- A coloured ring that closes the gap between a robot's trunk and its left shoulder drive.
- Datum: waist centre; x to the robot's left, −y forward, z up.
- Trunk opening: an oval from y = −54.4 to 54.4 and z = 175.6 to 322.4, beginning at x = 96.6.
- Shoulder plate: outer face at x = 84, with M3 threads at (y, z) = (−30, 211) and (32, 216).
- Shoulder drive: axis along x at y = 0, z = 256. Its case is 86 mm across up to x = 140, then 66 mm.
- The arm's bracket turns with the drive and sweeps everything from x = 146 outward.
- Must come off without removing the trunk's shells.
- 100 a year; wiped daily.

Between the trunk's opening and the turning arm there is room for a shallow cap. It is an oval 108 × 146 mm, 0.4 mm inside the opening. It starts at x = 97 and rounds over to a flat end at x = 145.3, which leaves 0.7 mm to the arm's bracket.

A 70 mm hole in the end is 2 mm wider all round than the drive's 66 mm nose, which stops just behind it, and the rim hides the wider case. The hole follows the drive's axis, 7 mm above the oval's centre.

Two 9 mm posts reach back to the shoulder plate and pass the case by at least 3 mm. Their screws are driven from outside, in sunk wells, so the trunk's shells can stay on.

Powder-printed PA12 gives the rounded skin and long posts in one piece, with a 2 mm wall. Sanding and paint bring the colour.

The model, in FreeCAD:

```python
"""Left shoulder trim."""

import math

import FreeCAD as App
import Part
from FreeCAD import Vector

SHOULDER_X, SHOULDER_Z = 205, 256
CLEARANCE = {2: 2.4, 2.5: 2.9, 3: 3.4, 4: 4.5, 6: 6.6}
PILOT = 66
PLATE = 6
SPINE_X = 78
WALL = 2
POST = 9
POST_FLOOR = 3
WELL = 6.2
TRIM_Z, TRIM_ROWS = 250, [(97, 54, 74, 72, 2.1), (118, 54, 74, 72, 2.1), (130, 54, 70, 70, 2.1), (138, 53, 62, 64, 2.1), (143, 50, 52, 56, 2.1), (145.3, 43, 42, 48, 2)]
TRIM_FIXINGS = [(-30, 211), (32, 216)]
X = Vector(1, 0, 0)


def polar(radius, angle):
    return radius * math.cos(math.radians(angle)), radius * math.sin(math.radians(angle))


RIM = [360 * k / 32 for k in range(32)]


def rim(half, ahead, behind, fullness):
    """Points round a superellipse."""
    points = []
    for c, s in (polar(1, a) for a in RIM):
        scale = (abs(c) ** fullness + abs(s) ** fullness) ** (-1 / fullness)
        points.append((half * c * scale, (behind if s > 0 else ahead) * s * scale))
    return points


def closed_curve(points):
    curve = Part.BSplineCurve()
    curve.interpolate(Points=points, PeriodicFlag=True, Parameters=[float(k) for k in range(len(points) + 1)])
    return Part.Wire(curve.toShape())


def even(rows, count):
    """Rows at even steps, on curves that pass through the given ones and never overshoot them."""
    steps = [math.hypot(b[0] - a[0], max(abs(v - u) for u, v in zip(a[1:-1], b[1:-1]))) for a, b in zip(rows, rows[1:])]
    rates = [[(v - u) / h for u, v in zip(a, b)] for a, b, h in zip(rows, rows[1:], steps)]
    slopes = [rates[0], *([2 * p * q / (p + q) if p * q > 0 else 0 for p, q in zip(a, b)] for a, b in zip(rates, rates[1:])), rates[-1]]
    out = []
    for i in range(count):
        s, k = i * sum(steps) / (count - 1), 0
        while k < len(steps) - 1 and s > steps[k]:
            s, k = s - steps[k], k + 1
        t, h = s / steps[k], steps[k]
        out.append([(1 + 2 * t) * (1 - t) ** 2 * a + t * (1 - t) ** 2 * h * p + t * t * (3 - 2 * t) * b + t * t * (t - 1) * h * q
                    for a, b, p, q in zip(rows[k], rows[k + 1], slopes[k], slopes[k + 1])])
    return out


def rings(rows, count):
    return [[Vector(row[0], u, TRIM_Z + v) for u, v in rim(*row[1:])] for row in even(rows, count)]


def flattened(ring, x):
    return [Vector(x, p.y, p.z) for p in ring]


def skin(grid):
    """The outer body through rings of points, and the room inside its wall."""
    inner = []
    for i, ring in enumerate(grid):
        before, after = grid[max(i - 1, 0)], grid[min(i + 1, len(grid) - 1)]
        normals = [(ring[(k + 1) % len(ring)] - ring[k - 1]).cross(after[k] - before[k]).normalize() for k in range(len(ring))]
        inner.append([p - n * WALL for p, n in zip(ring, normals)])

    # The room is open at the first ring and shut at the last
    inner[0] = flattened(inner[0], grid[0][0].x)
    stop = grid[-1][0].x - WALL
    last = inner.pop()
    while max(p.x for p in inner[-1]) > stop - 0.1:
        last = inner.pop()
    inner.append(flattened(last, stop))
    return tuple(Part.makeLoft([closed_curve(ring) for ring in g], True, False, False, 8) for g in (grid, inner))


TRIM_SEATS = [Vector(SPINE_X + PLATE, y, z) for y, z in TRIM_FIXINGS]


def make_left_shoulder_trim():
    outer, room = skin(rings(TRIM_ROWS, 16))
    reach = TRIM_ROWS[0][0] - SPINE_X - PLATE + 1

    # A shell, with posts that run from their places out to its wall
    for seat in TRIM_SEATS:
        room = room.cut(Part.makeCylinder(POST / 2, 300, seat + X * reach, X))
    part = outer.cut(room)
    for seat in TRIM_SEATS:
        part = part.fuse(Part.makeCylinder(POST / 2, reach, seat, X))
    part = part.removeSplitter()

    # A sunk seat for each screw
    for seat in TRIM_SEATS:
        part = part.cut(Part.makeCylinder(WELL / 2, 150 - POST_FLOOR, seat + X * POST_FLOOR, X))
        part = part.cut(Part.makeCylinder(CLEARANCE[3] / 2, POST_FLOOR + 3, seat - X * 3, X))

    # The opening for the shoulder
    start = TRIM_ROWS[1][0]
    part = part.cut(Part.makeCylinder((PILOT + 4) / 2, SHOULDER_X - start, Vector(start, 0, SHOULDER_Z), X))
    return part.removeSplitter()


result = make_left_shoulder_trim()
Part.show(result)
```
